After winding, each slot of a servo motor holds sides of two coils that belong to different phases. This part goes in lengthwise, shuts the slot toward the rotor and keeps the two apart.

- Teeth stand 40° apart; their flanks are 4 mm from their centre lines, and the backs of their tips are at 20 from the axis.
- A 0.25 mm liner covers the flanks, the tips' backs and the floor, which is at 36.1 in the slot's middle.
- The coils begin at 22.6 along each tooth, and 2.2 mm is free between them.
- The core is 72 mm long; end insulators add 4.9 at each end with their caps. Their guides, which hold the coil ends back, are 12.8 wide across each tooth and begin at 21.4 along it.
- 600 V between phases, 150 °C, fixed by resin afterwards.
- Pushed in by hand past finished wire.
- 180,000 a year.

One T-shaped moulding does both jobs. Its head lies behind the liner's lips and shuts the slot; its fin runs outward between the coils. A flat wedge with a loose paper separator would be two pieces to push into every slot.

The head is 0.95 mm thick, so it passes 0.2 mm inside the insulators' guides, and stays 0.2 mm off the liner at each flank. The fin is 1.6 mm thick in the 2.2 mm gap, so 0.3 mm is free on each side for bulging wire. It tapers by 1° a side toward its tip, which releases it from the mould, and stops 0.4 mm short of the lined floor.

At 81.8 mm it reaches over both end insulators' caps. Both ends slope in the side view, which releases them from the mould but doesn't lead the fin in: with the slope alone, it would meet the wire with a square face, 1.6 mm wide at the root and only 0.3 mm clear of each coil. So both cheeks of the fin are bevelled at each end, at the root 0.3 mm deep over the last 2 mm. This leaves a nose that is 1 mm wide all the way out to the tip and 0.6 mm clear of each coil, so that the fin finds its way between them, whichever end goes first. The nose's edges are rounded to 0.3 mm, to spare the enamel; the bevels meet the cheeks at 9°, which is too flat to scrape. The fin ends 0.2 mm short of the head, on a small step where the rounding runs out. PPS-GF40 softens past about 90 °C, but keeps roughly half its stiffness at 150 °C, which is enough for a wedge that resin holds.

The part in CadQuery (millimetres):

```python
"""Slot wedge. Along y, with z outward from the motor's axis. Its head shuts the slot over the liner's lips, and its fin parts the two phases."""

import math
import cadquery as cq

SHEET = 0.5
CORE_SHEETS = 144
STACK_TOLERANCE = 0.3  # stator and rotor are stacked to height, with a sheet more or less as the strip runs thin or thick
CORE_L = CORE_SHEETS * SHEET
WIRE_D = 0.8
TEETH = 9
TOOTH_W = 8
TIP_BACK = 20
SLOT_FLOOR = 35.9
CREEPAGE = 3  # the least way from the winding to earthed metal, for a 600 V link
LINER_T = 0.25
INSULATOR_T, WIRE_BEND_R = CREEPAGE + STACK_TOLERANCE, 2 * WIRE_D  # beside the liner's cuff, and the edges that the wire is bent over
CAP_H = INSULATOR_T + WIRE_BEND_R
COIL_FROM = 22.6
WEDGE_T, WEDGE_FIN, WEDGE_PLAY = 0.95, 1.6, 0.2
WEDGE_BEVEL, WEDGE_BEVEL_L, WEDGE_NOSE_R, WEDGE_STEP = 0.3, 2, 0.3, 0.2  # the fin's lead-in: depth at the root, length, round edges, and how far it ends short of the head
WEDGE_L = CORE_L + 2 * CAP_H


def turned(x, y, angle):
    c, s = math.cos(math.radians(angle)), math.sin(math.radians(angle))
    return x * c - y * s, x * s + y * c


def lean(height, angle):
    return height * math.tan(math.radians(angle))


HALF_PITCH = 180 / TEETH


def behind_tip(inset, across):
    """In a slot that lies along +x: the x of the place that lies inset behind a tooth's tip, and so far across from the slot's middle."""
    slant = math.radians(HALF_PITCH)
    return (TIP_BACK + inset - across * math.sin(slant)) / math.cos(slant)


def wedge_wing(inset):
    """A corner of the wedge's head, so far behind the liner's lip: across the slot, and outward."""
    return turned(TIP_BACK + LINER_T + inset, TOOTH_W / 2 + LINER_T + WEDGE_PLAY, -HALF_PITCH)[::-1]


fin, top = WEDGE_FIN / 2, SLOT_FLOOR - LINER_T - WEDGE_PLAY
root = behind_tip(LINER_T + WEDGE_T, fin)
half = [(-fin, behind_tip(LINER_T, fin)), wedge_wing(0), wedge_wing(WEDGE_T), (-fin, root), (lean(top - COIL_FROM, 1) - fin, top)]
wedge = (
    cq.Workplane("XZ")
    .polyline(half + [(-x, z) for x, z in half[::-1]])
    .close()
    .extrude(WEDGE_L / 2, both=True)
    .edges("|Y")
    .filter(lambda e: abs(e.Center().z - root) < 0.01)
    .fillet(0.3)
)

# Both ends slope in the side view, which releases them from the mould
foot, end = wedge_wing(WEDGE_T)[1], WEDGE_L / 2
side_view = (
    cq.Workplane("YZ")
    .polyline([(-end + 0.5, foot - 2), (end - 0.5, foot - 2), (end, foot), (end - 1, top + 1), (1 - end, top + 1), (-end, foot)])
    .close()
    .extrude(TOOTH_W, both=True)
)
wedge = wedge.intersect(side_view)

# Bevels on the fin's cheeks leave a nose at each end, which leads it between the coils; the cut leans with the end, for the mould
side, nose, tip = fin + WEDGE_BEVEL, fin - WEDGE_BEVEL, end - WEDGE_STEP
waste = [(-side, end + 1), (-side, tip - 2 * WEDGE_BEVEL_L), (-nose, tip), (nose, tip), (side, tip - 2 * WEDGE_BEVEL_L), (side, end + 1)]
outline = cq.Wire.makePolygon([cq.Vector(x, y, COIL_FROM) for x, y in waste], close=True)
outline = outline.fillet2D(WEDGE_NOSE_R, [v for v in outline.Vertices() if abs(v.Y - tip) < 0.01])
bevel = cq.Workplane(obj=cq.Solid.extrudeLinear(outline, [], cq.Vector(0, -1, top + 1 - foot)))

result = wedge.cut(bevel).cut(bevel.rotate((0, 0, 0), (0, 0, 1), 180))
```
